- Two parallel pins guide a plotter's pen holder up and down.
- Each pin is held in a lug 32 mm high (z 0 to 32), in a reamed 3.97 mm hole.
- The holder reaches round the lug. At mid-travel its lower arm spans z -21 to -5 and its upper arm z 37 to 44, and it moves 5 mm either way.
- Oiled bronze bushes with a 4.03 mm bore run on one of the pins; a greased plastic slot runs on the other.
- Side load from the pen: about 1 N. Thousands of short strokes a day, with paper dust.
- The pins go in last, from above, through the holder.
- 100 a year.

Bronze bushes need a hard, smooth, round partner, and the bores call for 4 mm. Hardened and ground h6 shafting gives all of that as bought, so the pin is only cut to length and chamfered.

The length follows from the travel. At the bottom of the stroke the holder's lower arm reaches z -26; at the top its upper arm reaches z 49. A pin of 75 mm just covers both, so a bush never runs off an end.

The 3.97 hole grips the 4 mm pin by about 0.03 over the lug's full 32 mm, so it needs no screw or glue. A 0.4 chamfer at both ends leads it through the bushes and into the press fit without scraping the bronze.

The part in CadQuery (millimetres):

```python
"""Guide pin. Origin in its lower end, which stands at z -26 in the brief; z runs up the pin."""

import cadquery as cq

BASE_ROD_Z = 22
SEAT_FACE = 5
PLATE_T = 5
RIB_H = 3
POST_L = 25
KEEL_Z = BASE_ROD_Z + SEAT_FACE
LOWER_Z = KEEL_Z + RIB_H + PLATE_T
UPPER_Z = LOWER_Z + POST_L
ARM_Z = UPPER_Z - SEAT_FACE
LUG_Z = (-18, 14)
PIN_D, PIN_CHAMFER = 4, 0.4  # hardened h6 shafting, which the bronze bushes need
SLEEVE_L = 6
SLEEVE_LIP = 1
PEN_DOWN = 5
PEN_UP = 5
NOSE_H = 16
HOLDER_Z = ARM_Z + LUG_Z[0] - PEN_UP - NOSE_H
YOKE_Z = ARM_Z + LUG_Z[1] + PEN_DOWN - HOLDER_Z
YOKE_TOP = YOKE_Z + SLEEVE_L + SLEEVE_LIP
PIN_L = PEN_DOWN + YOKE_TOP + PEN_UP
d = PIN_D
length = PIN_L
edge = PIN_CHAMFER

bar = cq.Workplane("XY").circle(d / 2).extrude(length).edges("%CIRCLE").chamfer(edge)

result = bar
```
